A sprayer's two round plastic tanks could turn or slide on their supports. Small studs on the outside of each tank must key them.
- Tank: HDPE, 2.5 mm wall. It must not be pierced.
- Some studs stand in 8.6 mm holes of a 3 mm metal deck.
- Others plug into 7.5 mm holes of a foam ring, 16 mm thick, and should grip there.
- Four stand beside the ends of metal jaws and stop the upper tank from turning. The lower tank has the same four, idle there, so that both tanks are alike.
- One shape for all places.
- Side load: 20 N each.
- Crop chemicals and sun.
- 3,200 a year.

A screw would pierce the wall, and little sticks to HDPE, so the stud is HDPE too and is spin-welded on. A round piece suits that, and it can be turned from rod and parted off without a mould.

The diameter is 8 mm. It has 0.3 mm of play all round in the deck's holes, and it stretches the foam's 7.5 mm holes by half a millimetre, so the ring stays on.

Once welded, the stud stands 5 mm out from the tank. The last millimetre is a chamfer that finds the hole, which leaves 4 mm at full diameter to pass through the 3 mm deck. The weld covers the whole 50 mm2 end, so 20 N from the side gives 0.4 MPa of shear.

The weld melts about 0.5 mm off that end and rolls it out as a bead round the stud's foot. The stud is therefore turned 5.5 mm long, with the extra 0.5 mm at full diameter; one turned to 5 mm would end up at 4.5 mm. The bead is 25 mm3, and the gap in a deck hole holds only 23 mm3, so with the bead left on, the tank would not lie flat on the deck. After welding it is trimmed off, flush with the stud's side and the tank's face.

The model, in CadQuery:

```python
"""Tank stud. Spin-welded on: the shoulder's studs flank the jaws, the foot's locate what lies under them."""

import cadquery as cq

STUD = (8, 5)  # across, and out from the tank's face at z = 0
WELD = 0.5  # extra length that the weld melts; its bead is trimmed off

result = (
    cq.Workplane("XY", origin=(0, 0, -WELD))
    .circle(STUD[0] / 2)
    .extrude(WELD + STUD[1])
    .faces(">Z")
    .edges()
    .chamfer(1)
)
```
